The lower link of a cleanroom robot's arm is an open pocket with a belt inside. It needs a lid that keeps the belt's dust in. The origin is the shoulder's axis on the link's top face, with x toward the elbow.

- Link: outline of two arcs, radius 80 at the origin and 73 at x = 190, with their tangents.
- Nine M3 threads: at radius 75 and 95°, 137°, 180°, 223° and 265°; at (65, ±72) and (132, ±70.5).
- Elbow seat: diameter 136, at x = 190. It stays in place when the lid comes off. The pocket runs on under it.
- Fans in the robot's housing keep air flowing inward at the arm's joints.
- Inside, a disc lies 1 mm below the top face.
- A fixed tray passes 7 mm above that face. An inductive sensor in it, 10 mm up and with 8 mm range on steel, must see only a 3 mm thick steel flag.
- The flag is screwed to the lid by two M3 at -120°, radii 51 and 65.
- Make 120 a year.

Lid and flag share 7 mm under the tray. With 3 mm each, 1 mm is left.

Three millimetres also suits the screws. The M3 heads sink flush, so nothing stands up toward the tray, and the flag's screws find six turns of thread without reaching the disc below.

The sensor rules out steel. Its face is 7 mm above the lid, within its 8 mm range, so a steel lid could hold it on all the time. Sensors of this kind usually see aluminium at less than half that range. I therefore cut the lid from 5052 sheet by laser, then countersink and tap it in a jig.

The outline follows the link. Round the elbow seat the edge keeps 0.5 mm away. That slit opens into the pocket, so there the lid alone does not hold the dust back: it relies on the air that the fans draw inward. It ends 6 mm short of the elbow's axis, where the mouth is 136.5 mm wide. That is just more than the seat, so the lid can be drawn off along the link with the elbow assembled.

The part in CadQuery (millimetres):

```python
"""Lower lid."""

import math
import cadquery as cq


def polar(radius, angle, centre=(0, 0)):
    return (centre[0] + radius * math.cos(math.radians(angle)), centre[1] + radius * math.sin(math.radians(angle)))


def grid(firsts, seconds):
    return [(a, b) for a in firsts for b in seconds]


def both(half, middle=0):
    return (middle - half, middle + half)


CLEARANCE = {3: 3.4, 4: 4.5, 5: 5.5, 6: 6.6, 8: 9}
LINK, FOLD = 190, 38  # both links between centres; how far each is swung back from square to the reach
LOWER_RS = (80, 73)
LID_T = 3
LOWER_LID_SCREWS = [*(polar(75, a) for a in (95, 137, 180, 223, 265)), *grid([65], both(72)), *grid([132], both(70.5))]
SEAT_R = 68
TRAY_WAY = -48
REACH_HOME_R = 58
REACH_HOME_WAY = 70
REACH_FLAG_WAY = TRAY_WAY + REACH_HOME_WAY - 180 + FOLD  # on the lower link
REACH_FLAG_SCREWS = [polar(r, REACH_FLAG_WAY) for r in both(7, REACH_HOME_R)]


def link_outline(radii, z=0):
    """Two circles, a link's length apart, and their common tangents."""
    angle = math.degrees(math.acos((radii[0] - radii[1]) / LINK))
    near, far = [polar(radii[0], s * angle) for s in (1, -1)], [polar(radii[1], s * angle, (LINK, 0)) for s in (1, -1)]
    return (
        cq.Workplane("XY", origin=(0, 0, z))
        .moveTo(*near[0])
        .threePointArc((-radii[0], 0), near[1])
        .lineTo(*far[1])
        .threePointArc((LINK + radii[1], 0), far[0])
        .close()
    )


lid = (
    link_outline(LOWER_RS)
    .extrude(LID_T)
    .faces(">Z")
    .workplane(origin=(0, 0, 0))
    .pushPoints([(LINK, 0)])
    .hole(2 * SEAT_R + 1)
    .cut(
        cq.Workplane("XY")
        .box(LINK + 6, 2 * LINK, LID_T, centered=(False, True, False))
        .translate((LINK - 6, 0, 0))
    )
)

lid = (
    lid.faces(">Z")
    .workplane(origin=(0, 0, 0))
    .pushPoints(LOWER_LID_SCREWS)
    .cskHole(CLEARANCE[3], 2 * 1.12 * 3, 90)
    .faces(">Z")
    .workplane(origin=(0, 0, 0))
    .pushPoints(REACH_FLAG_SCREWS)
    .hole(3)
)

result = lid
```
